A hanging ballast box is 950 mm long and 680 mm wide outside, and its four walls are made as two equal pieces that meet on the box's lengthwise centre plane. Design that piece. It stands on a floor plate of the same outline, with corners of 6 mm radius, and a flat frame 890 mm above the floor closes onto its upper edge and carries everything. The box is filled with concrete to 760 mm, about 1,170 kg, which hangs from the frame through the walls. It stays outdoors for years, and rain that gets in must not stand on the concrete. 120 pieces a year.

Two U-shaped pieces need only two upright seams, both in the middle of the short ends and away from the corners. Each has a 950 mm back and two legs of 340 mm, half the box's width. An inside bend radius of 4 mm in 2 mm sheet gives the floor's 6 mm corner.

Hanging is an easy load. About 12.5 kN on a wall outline of 3,260 × 2 mm is 2 MPa, so S235 is ample. Wet concrete is harder on the sheet: it presses with 18 kPa at the floor, so the flat walls must be propped from outside until it has set.

One 16 mm hole in a leg has its lower edge exactly at 760 mm, so rain runs off the top of the concrete. With two identical pieces, each short end of the box gets one.

The blank is laser-cut with its hole and folded twice.

The model, in CadQuery:

```python
"""Lower half. The origin is the middle of the back's outer face, and the legs run along Z. Y points down: the floor is at Y = 445, the frame at Y = -445."""

import cadquery as cq

BOX_T = 2
LOWER_L = 950
LOWER_W = 680
LOWER_H = 890
LOWER_FILL = 760

leg = LOWER_W / 2
radius = 2 * BOX_T  # inside the bends

outside = (
    cq.Workplane("XY")
    .box(LOWER_L, LOWER_H, leg, centered=(True, True, False))
    .edges("|Y and <Z")
    .fillet(radius + BOX_T)
)
inside = (
    cq.Workplane("XY", origin=(0, 0, BOX_T))
    .box(LOWER_L - 2 * BOX_T, LOWER_H, leg - BOX_T, centered=(True, True, False))
    .edges("|Y and <Z")
    .fillet(radius)
)

# rain runs off the ballast through the hole
drain = (
    cq.Workplane("YZ", origin=(-LOWER_L / 2, LOWER_H / 2 - LOWER_FILL - 8, (leg + radius + BOX_T) / 2))
    .circle(16 / 2)
    .extrude(BOX_T)
)

result = outside.cut(inside).cut(drain)
```
